Under the nose of a mower's front arm goes a bought swivel castor, and it needs a seat. The arm is a pair of box rails, each 19 mm wide, which spread toward the rear. Over their outer faces they measure 145.7 mm at the castor's swivel axis, and each leans out by 2.5°. Their undersides are level and carry your piece. The nose bar's front face is 65 mm ahead of the swivel axis.

The castor's top plate is 85 mm along the arm and 100 mm across. Its four M8 bolts stand 60 mm apart along and 80 mm across, with flange nuts of 17.9 mm on top, between the rails.

With a 2 g jolt the wheel carries about 200 N, and it trails the swivel by 42 mm in any direction. It works in wet grass, and the finished arm is zinc-plated as a whole. 50 a year.

A flat plate under both rails does this, laser-cut from 4.76 mm S235 so that it welds and plates with the arm.

It is 106 mm long, which covers the castor's plate with about 10 mm to spare at each end and ends 12 mm behind the nose bar's front face, 7 mm of it under the bar. Its sides follow the rails' spread, from 127 to 136 mm. They lie 7 mm inside the rails' outer faces, and that land takes the weld fillet. The corners are rounded to 4 mm.

The plate spans at most 112 mm between the rails. 200 N in the middle gives 5.6 N m, and the trailing wheel turned sideways adds 4.2 N m. Across the line of two bolt holes the section modulus is 88 x 4.76² / 6 = 332 mm³, so the stress stays under 30 MPa.

Four 9 mm holes take the M8 bolts. The nuts stay some 3 mm clear of the rails.

CAD program (build123d, mm):

```python
"""Spine castor plate."""

import math
from build123d import *

def tan(degrees):
    return math.tan(math.radians(degrees))


def corners_of(length, width, centre=(0, 0)):
    """The four points of a rectangular hole pattern."""
    return [(centre[0] + i * length / 2, centre[1] + j * width / 2) for i in (-1, 1) for j in (-1, 1)]


SIDES = (-1, 1)  # front end, rear end; the arm's nose lies toward -x
PLATE = 4.76  # thickness
CLEAR = {3: 3.4, 4: 4.5, 5: 5.5, 6: 6.6, 8: 9, 10: 11}  # clearance holes by thread
CASTOR_HOLES = (80, 60)
SPINE_TIP = -1470
SPINE_NOSE = 140
SPINE_TAPER = 2.5
SPINE_CASTOR = -1405
SEAT_LAND = 7  # left beside each plate for its weld
CASTOR_SEAT = 106


def spine_y(x):
    """Half the spine's width over its rails."""
    return SPINE_NOSE / 2 + (x - SPINE_TIP) * tan(SPINE_TAPER)


def spine_widths(x, length):
    return [2 * spine_y(x + side * length / 2) for side in SIDES]


length = CASTOR_SEAT
widths = spine_widths(SPINE_CASTOR, CASTOR_SEAT)
holes = corners_of(*reversed(CASTOR_HOLES))
slot = 0

front, rear = (width / 2 - SEAT_LAND for width in widths)
with BuildPart() as plate:
    with BuildSketch() as outline:
        Polygon((-length / 2, -front), (length / 2, -rear), (length / 2, rear), (-length / 2, front), align=None)
        if slot:
            with Locations((length / 2, 0)):
                SlotCenterToCenter(length, slot, mode=Mode.SUBTRACT)
        fillet(outline.vertices().filter_by(lambda v: abs(v.X) > length / 4 + 2), 4)
        with Locations(*holes):
            Circle(CLEAR[8] / 2, mode=Mode.SUBTRACT)
    extrude(amount=PLATE)

result = plate.part
```
